Where a robot's arm is pinned to its carriage, a 40 mm pin passes through everything, and one part on the far side must hold the arm's fork sideways. That part is wanted here, 60 a year. Measure from the fork's middle plane.

- Fork cheek: 63.5 to 79.4 mm, with a 50 mm bore and four M5 threads on a 61 mm circle.
- Inside it, a taper roller bearing's inner ring ends at 53 mm; the part must press on it.
- Between 53 and 61 mm a lip seal for a 50 mm shaft runs on the part.
- Outside, a spacer ring of 47 mm outside diameter presses on it. The clamping force of about 25 kN goes through the part to the bearing.
- The carriage's fixed ear begins at 90.4 mm, and nothing that turns with the arm may touch it.

One turned piece does three jobs: it centres the cheek, gives the seal a surface to run on, and passes the clamping force. It is a sleeve with a flange, from C45 bar.

The sleeve is 49.98 mm outside and 40.02 inside, so it slides into the cheek and over the pin. It reaches in to the bearing at 53 mm. Its 704 mm² of section carry 25 kN at 36 MPa.

The flange lies on the cheek and takes four M5 screws. It is 74 mm across, because the screw heads reach out to 69.5. It is only 4 mm thick for the sake of the ear: flange and 5 mm head together end at 88.4 mm, which leaves 2 mm to the ear's face. The outside corners are chamfered by 0.5 mm, which helps the seal's lip over the end.

The model, in build123d:

```python
"""Keeper sleeve."""

import functools
import math
from build123d import *

T16 = 15.88
CLEAR = {3: 3.4, 4: 4.5, 5: 5.5, 6: 6.6, 8: 9, 10: 11, 12: 13.5, 16: 17.5, 20: 24}
LEAD_IN = 0.5
SLIP = 0.02  # taken off a shaft that is pushed in by hand


def polar(r, angle):
    return r * math.cos(math.radians(angle)), r * math.sin(math.radians(angle))


def circle_of(diameter, count, start=0):
    return [polar(diameter / 2, start + 360 * k / count) for k in range(count)]


ARM_WIDE = 127
CHEEK_X = ARM_WIDE / 2 + T16
BOSS_X = 61
PIN = 40
CAP_D = 74
CAP_SPIGOT = 50
SEAL_T = 8
KEEPER_T = 4
KEEPER_SCREWS = circle_of(61, 4, 45)
CONE_X = BOSS_X - SEAL_T
DOWN = (Align.CENTER, Align.CENTER, Align.MAX)
piece = functools.cache


def half_section(points, lead_in=LEAD_IN):
    """The section of a turned piece from points (diameter, z), anticlockwise; its outside corners are chamfered."""
    points = [Vector(d / 2, z) for d, z in points]
    outline = []
    for before, here, after in zip(points[-1:] + points, points, points[1:] + points[:1]):
        came, goes = (here - before).normalized(), (after - here).normalized()
        outline += [here - came * lead_in, here + goes * lead_in] if lead_in and here.X and came.cross(goes).Z > 0.9 else [here]
    with BuildSketch(Plane.XZ) as sketch:
        Polygon(*outline, align=None)
    return sketch.sketch


def on(z, points, way=1):
    """Places on the level z that look up, or down with way = -1."""
    return [Pos(x, y, z) * Rot(90 - 90 * way, 0, 0) for x, y in points]


def drilled(places, diameter, depth):
    with Locations(*places):
        Cylinder(diameter / 2, depth, align=DOWN, mode=Mode.SUBTRACT)


@piece
def make_keeper_sleeve():
    spigot, top = CAP_SPIGOT - SLIP, CHEEK_X + KEEPER_T
    with BuildPart() as part:
        revolve(half_section([(PIN + SLIP, CONE_X), (spigot, CONE_X), (spigot, CHEEK_X), (CAP_D, CHEEK_X), (CAP_D, top), (PIN + SLIP, top)]), Axis.Z)
        drilled(on(top, KEEPER_SCREWS), CLEAR[5], KEEPER_T)
    return part.part


result = make_keeper_sleeve()
```
